A tractor's front axle rocks ±10° on a fixed steel pin of 59.92 mm, which runs through a steel sleeve in the axle beam; each end of the sleeve needs a bearing, ten a year. The sleeve is 160 mm long, 100 mm outside and 70 mm in the bore, and 5.5 mm beyond each of its ends stands a fixed frame plate. Each bearing carries up to 30 kN across the pin from weight and jolts, and one of them also takes up to 23 kN along it when the front wheels pull. They pull at the ground, 700 mm below the pin, and only the two bearings keep the axle from tipping over backward or forward; grease comes from the middle of the sleeve, and mud from outside.

Slow rocking under high load in mud suits a greased plain bush better than rollers, which would stand on the same few lines. The bush is turned from 16MnCr5 bar, with a 5 mm wall to fill the gap between pin and sleeve, then case-hardened 0.8 mm deep and ground.

A length of 50 mm gives 30,000 / (60 × 50) = 10 MPa from weight and jolts. Two bushes leave 60 mm of the sleeve free as a grease store.

The pull adds far more. The middles of the bushes are only 110 mm apart, so it puts 23,000 × 700 / 110 = 146,000 N across each, and the whole comes to 176,000 / (60 × 50) = 59 MPa. Greased phosphor bronze stands about 40 MPa in slow rocking, so it would be overloaded by nearly half. Case-hardened steel on a hardened pin stands about 100 MPa when greased, hence the steel. The pin's designer is asked to induction-harden the pin where it runs in the bushes, to about 55 HRC and 2 mm deep, and to grind it to the same 59.92 mm. Steel scuffs sooner than bronze when it runs dry, so the joint is greased every working day.

The load along the pin needs a face, so the bush has a flange of 96 mm, just inside the sleeve's outside. It sees about 5.5 MPa, and its face is ground so that it doesn't score the softer frame plate. At 5.1 mm thick it leaves 0.4 mm to the frame plate, so the axle neither binds nor knocks.

The outside is 0.09 mm over the seat, for a press fit. The bore is made 0.09 mm over 60 mm as well, because it closes as the bush goes in: by about 0.06 mm, which leaves 0.11 mm of play on the pin. Hardened, it can't be reamed afterwards.

The model, in FreeCAD:

```python
"""Swing bush, of 16MnCr5, case-hardened and ground to these sizes. It runs on a hardened pin."""

import FreeCAD as App
import Part
from FreeCAD import Vector

BUSH_PRESS = 0.09  # the bush is this much larger than its seat; so is its bore, which closes as it goes in
SLEEVE_BORE = 70
SLEEVE_L = 160
SWING_PIN = 60
HANGER_Y = 85.5

lead = 0.5  # square outside corners get a lead-in chamfer

bore = SWING_PIN
seat = SLEEVE_BORE
flange = HANGER_Y - SLEEVE_L / 2 - 0.4

r_bore = (bore + BUSH_PRESS) / 2
r_seat = (seat + BUSH_PRESS) / 2
r_flange = 96 / 2

# half section (radius, z), to revolve about z
points = [
    (r_bore, -50 + lead),
    (r_bore + lead, -50),
    (r_seat - lead, -50),
    (r_seat, -50 + lead),
    (r_seat, 0),
    (r_flange - lead, 0),
    (r_flange, lead),
    (r_flange, flange - lead),
    (r_flange - lead, flange),
    (r_bore + lead, flange),
    (r_bore, flange - lead),
]
half_section = Part.Face(Part.makePolygon([Vector(r, 0, z) for r, z in points + points[:1]]))
bush = half_section.revolve(Vector(0, 0, 0), Vector(0, 0, 1), 360)

result = bush
Part.show(result)
```
